- Gives the cover of a drone's aileron servo something firm to screw into. The wing skin there is only 0.74 mm of plastic.
- Skin: it has a window of 55 × 57 mm with 3 mm corners, through which servo and linkage pass. This part lies on the skin's inner face.
- Cover: a 1.6 mm plate outside the skin, held by four 2.2 × 6.5 mm tapping screws on a 62 × 64 mm rectangle, centred on the window.
- The servo is mounted on the cover, so its pushrod's 109 N peak comes through these screws, along the skin and in both directions. The rod runs about 12 mm outside the skin and 21.5 mm to one side of the window's centre, measured along the 55 mm width.
- The cover comes off for service.
- Dew, -10 to 45 °C.
- Needed: 120 a year.

Four small screws have to hold a working servo, and be undone now and then, behind a skin too thin for any thread. A plywood ring bonded round the window gives them wood to bite in and stiffens the cut edge as well. It is flat, so the laser cuts it; the pilot holes are drilled, and varnish keeps out dew.

The thickness follows from the screw. Of its 6.5 mm, the cover takes 1.6 and skin and glue about 0.9, which leaves 4 mm. The plywood is 4 mm, so the screw's tip just reaches its far face. The last 1.8 mm is the tapered point, so about 2.2 mm holds with full thread.

The opening matches the skin's window, 55 × 57 mm, and the ring is 9 mm wide, 73 × 75 mm outside. The screws sit at the corners, 3.5 mm outside the opening's sides, which leaves 5.5 mm to the outer sides. Their pilot holes are 1.6 mm. The rod's 109 N comes to about 27 N a screw on average. As it runs 21.5 mm off centre it also twists the cover, and the two screws nearest to it take about 38 N each. Running 12 mm outside the skin, it tips the cover too: 109 × 12 / 64 is about 20 N, or a pull of 10 N on each of two screws. Over 2.2 mm of full thread that pull is 0.7 N/mm² on the wood. The 38 N sideways weigh more: 38 / (2.2 × 2.2) is about 8 N/mm². Plywood bears several times either.

CAD program (build123d, mm):

```python
"""Aileron bay frame. The origin lies at half its thickness, in line with the servo's arm and shaft; the window's centre is at x = -21.5, y = -10."""

import functools
from build123d import *

THICK_PLY = 4
SERVOS = {"aileron": (40, 20, 37, 54), "tail": (23, 12, 27, 33)}  # length, thickness, height, length over the lugs
COVER_LAP = 9
PILOT_D = 1.6  # for the covers' ST2.2 screws
SIDES = (1, -1)
CUT = Mode.SUBTRACT


def both_ways(half, middle=0):
    return middle - half, middle + half


def holes(places, d):
    with Locations(*places):
        Circle(d / 2, mode=CUT)


def servo_layout(kind):
    """In the bay's frame: the case's x and y, the lugs' x and y, the window's x and y, the lug screws' y and z."""
    length, thick, height, lugs = SERVOS[kind]
    middle, top = (thick - length) / 2, -5
    screws = [(middle + way * (lugs + length) / 4, z) for way in SIDES for z in ((-5, 5) if kind == "aileron" else (0,))]
    return (top - height, top), both_ways(length / 2, middle), (top - 9, top - 7), both_ways(lugs / 2, middle), (top - height - 7, 6), both_ways(lugs / 2 + 1.5, middle), screws


def cover_screws(kind):
    x, y = servo_layout(kind)[4:6]
    return [(x[i] + a * 3.5, y[j] + b * 3.5) for i, a in enumerate((-1, 1)) for j, b in enumerate((-1, 1))]


@functools.cache
def bay_outline(kind, more=0):
    x, y = servo_layout(kind)[4:6]
    with BuildSketch() as sketch, Locations((sum(x) / 2, sum(y) / 2)):
        RectangleRounded(x[1] - x[0] + 2 * more, y[1] - y[0] + 2 * more, 3 + more / 3)
    return sketch.sketch.face()


kind = "aileron"

outer, inner = bay_outline(kind, COVER_LAP), bay_outline(kind)
with BuildPart() as part:
    with BuildSketch():
        add(outer)
        add(inner, mode=CUT)
        holes(cover_screws(kind), PILOT_D)
    extrude(amount=THICK_PLY / 2, both=True)

result = part.part
```
